- Bridges the gap between two blade servers at the front, against radio noise and leaking air.
- Seat: a flat, vertical zinc-coated flange. The flat is free for 15.5 mm from front to back, and from 95 to 178 mm above the server's underside. A catch window begins right behind it.
- The next server's steel side stands 3.5 mm from the seat.
- That server slides past from front to back, and out again, with the gasket touching it.
- Free height at most 5 mm.
- Must conduct between the two steel faces.
- Air 10 to 35 °C; 50,000 a year.

A seal that is wiped by every passing server should press lightly yet never lose touch. I use soft foam with a conductive skin: the foam gives the spring and the skin the electrical path. The skin must run under the foot too, and the adhesive there must be a conductive one: a plain film would insulate the skin from the flange.

It stands 4.9 high when free. In the 3.5 mm gap it is squeezed by 1.4 mm, or 29 %, which leaves some reserve for a wider gap.

The section narrows from a 13.5 mm foot to a 2 mm crest. The wide foot gives the adhesive area and fits the 15.5 mm flat; the narrow crest yields first, which keeps the rubbing force down.

The section is constant, so the piece is sawn from a long profile, here to 75.6 mm. Another length needs no new tool.

CAD program (CadQuery, mm):

```python
"""Upper gasket, upright as fitted. x points from the seat to the next server, y to the back, z up.

The origin is the foot's lower front corner: 99.4 above the server's underside, 1.5 behind the front of the flat.
"""

import cadquery as cq

OVERALL = 55.4
WIDTH = 50.5
GASKET = [(0, 0), (OVERALL - WIDTH, 9.5), (OVERALL - WIDTH, 11.5), (0, 13.5)]
GASKET_Z = [(99.4, 175), (7.7, 94.4)]

z = GASKET_Z[0]

result = cq.Workplane("XY").polyline(GASKET).close().extrude(z[1] - z[0])
```
